Four upright rods keep the lifting carriage of a transport cart from turning with its screw. Each slides in a bush, which is what I want from you.

The rod is ground steel, 19.92 mm in diameter. The bush sits in a 15 mm steel plate, whose top is our datum; you may choose the bore, up to 32 mm. The carriage goes up and down 50 mm at 10 mm/s, with 2 mm more at each end. At the top of that travel the rod's lower end is 34 mm below the datum, and it should still fill the bush. A sensor beside one of the rods means nothing may reach lower than 29 mm. When the load is swung round hard, a rod pushes sideways with up to 0.5 kN. The rods are greased at assembly. Annual need: 1,200.

Slow sliding on a greased steel rod suits phosphor bronze. The plate is only 15 mm thick, and a bush of that length would let the rod tilt more, so the shank goes on to 28 mm below the datum. That stays above the sensor, and the rod still fills it at the top of the travel. With 0.5 kN on 20 x 28 mm the pressure is 0.9 MPa.

A flange 34 mm across and 3 thick stops it at the right depth when it is pressed in. The seat is 26.06 mm for a 26 mm bore. That interference closes the inside by about as much, so I turn the bore to 20.06 and within the plate it ends near 20.00, with 0.08 play on the rod. Seat and bore are turned in one chucking, which keeps them concentric. The bore's edges are chamfered, so the rod enters easily.

CAD program (CadQuery, mm):

```python
"""Guide bush."""

import cadquery as cq

BUSH_WALL = 3
BUSH_LIP = 4
BUSH_FLANGE_T = 3
BUSH_TIGHT = 0.06
GUIDE_D = 20
GUIDE_BUSH_L = 28


def turned(profile):
    """Revolves (radius, z) points about z."""
    return cq.Workplane("XZ").polyline(profile).close().revolve(360, (0, 0), (0, 1))


d = GUIDE_D
length = GUIDE_BUSH_L

bore, seat, flange = (d + BUSH_TIGHT) / 2, (d + BUSH_TIGHT) / 2 + BUSH_WALL, d / 2 + BUSH_WALL + BUSH_LIP

result = turned([(bore + 0.5, -length), (seat - 0.5, -length), (seat, 1 - length), (seat, 0), (flange, 0), (flange, BUSH_FLANGE_T),
               (bore + 0.8, BUSH_FLANGE_T), (bore, BUSH_FLANGE_T - 0.8), (bore, 0.5 - length)])
```
